Owners will pull a swimming-pool robot toward them by its cable. That pull must end in the robot's side plate and never reach the cable gland, which sits about 80 mm further down the cable. Design the piece that holds the cable there.

The cable is round, 8 mm thick, with three cores and a soft jacket. It is not cut at this point and lies straight along the inner face of the plate here. Above, it crosses to a guide in the robot's top, 62 mm higher than the holes, 51 mm further from the plate and 20 mm to one side. The plate is 2.5 mm thick and has two 4.5 mm holes, 10.5 mm to either side of the cable's centre line. At assembly only the plate's outer side can be reached with a tool. The robot weighs 3 N in water; the rest of the pull is drag and jerks, for which we have no figure yet.

It stays under chlorinated or salt water. 10,000 a year.

The cable is unbroken, so the clamp has to go over it from the side: a bridge whose foot stands on the plate. The driver works from outside, so the threads belong in the clamp.

I mould it in glass-filled PP, which takes up hardly any water and stays stiff. The groove is 8.2 mm wide and 8.1 mm deep. Two ribs across its roof stand 1.6 mm proud and squeeze the jacket from 8 to 6.5 mm. They lie 7 mm apart and taper from 3 mm to about 1 mm, so they bite without a knife edge. The foot meets the plate when the screws are tight, and that sets the squeeze.

The screws' bosses are 8.8 mm across and 12 mm high, with 3.5 mm holes for 4.2 mm thread-forming screws. Groove, ribs and holes all open toward the foot, so the mould needs no slide. The holding force has to be tested on real cable.

A pull toward the guide bends the cable about 45° over the groove's upper end, and a square edge there would chafe the soft jacket. So the edges of roof and walls are rounded to 1.5 mm at both ends of the groove; there is room for that beside the ribs, and it still needs no slide.

CAD program (CadQuery, mm):

```python
"""Cable clamp. Squeezes the cable against a side plate with two ribs, so that a pull on the cable goes into the chassis and not to the gland."""

import math
import cadquery as cq

FINE_DRAFT = 0.6  # degrees, on body, groove, bosses and holes; the ribs have 30
CABLE_D = 8
CLAMP_W = 14
CLAMP_SCREW = 10.5
CLAMP_BITE = 1.6
CLAMP_MOUTH_R = 1.5  # at both ends of the groove, where the cable bends
BOTH = (1, -1)


def tan(degrees):
    return math.tan(math.radians(degrees))


def rods(d, long, draft):
    """Bosses or holes at both screws that start at z = 0 and narrow by their draft."""
    cone = cq.Solid.makeCone(d / 2, d / 2 - long * tan(draft), long)
    return cq.Workplane("XY").pushPoints([(s * CLAMP_SCREW, 0) for s in BOTH]).eachpoint(cone)


def pilot(d):
    """The core hole of a thread-forming screw."""
    return round(0.8 * d, 1)


wide, deep = CABLE_D + 0.2, CABLE_D + 0.1

groove = cq.Workplane("XY").rect(wide, 2 * CLAMP_W).extrude(deep, taper=FINE_DRAFT)
ribs = (
    cq.Workplane(cq.Plane((0, 0, deep), (1, 0, 0), (0, 0, -1)))
    .pushPoints([(0, s * CLAMP_W / 4) for s in BOTH])
    .rect(wide + 2, 3)
    .extrude(CLAMP_BITE, taper=30)
)

clamp = (
    cq.Workplane("XY")
    .rect(wide + 6, CLAMP_W)
    .extrude(deep + 3, taper=FINE_DRAFT)
    .union(rods(8.8, 12, FINE_DRAFT))
    .cut(groove)
)
clamp = (
    clamp.edges()
    .filter(
        lambda edge: abs(edge.Center().y) > CLAMP_W / 2 - 1
        and abs(edge.Center().x) < wide / 2
        and edge.Center().z < deep + 1
    )
    .fillet(CLAMP_MOUTH_R)  # roof and walls
)
clamp = clamp.union(ribs).cut(rods(pilot(4.2) + 0.1, 12, FINE_DRAFT))

result = clamp
```
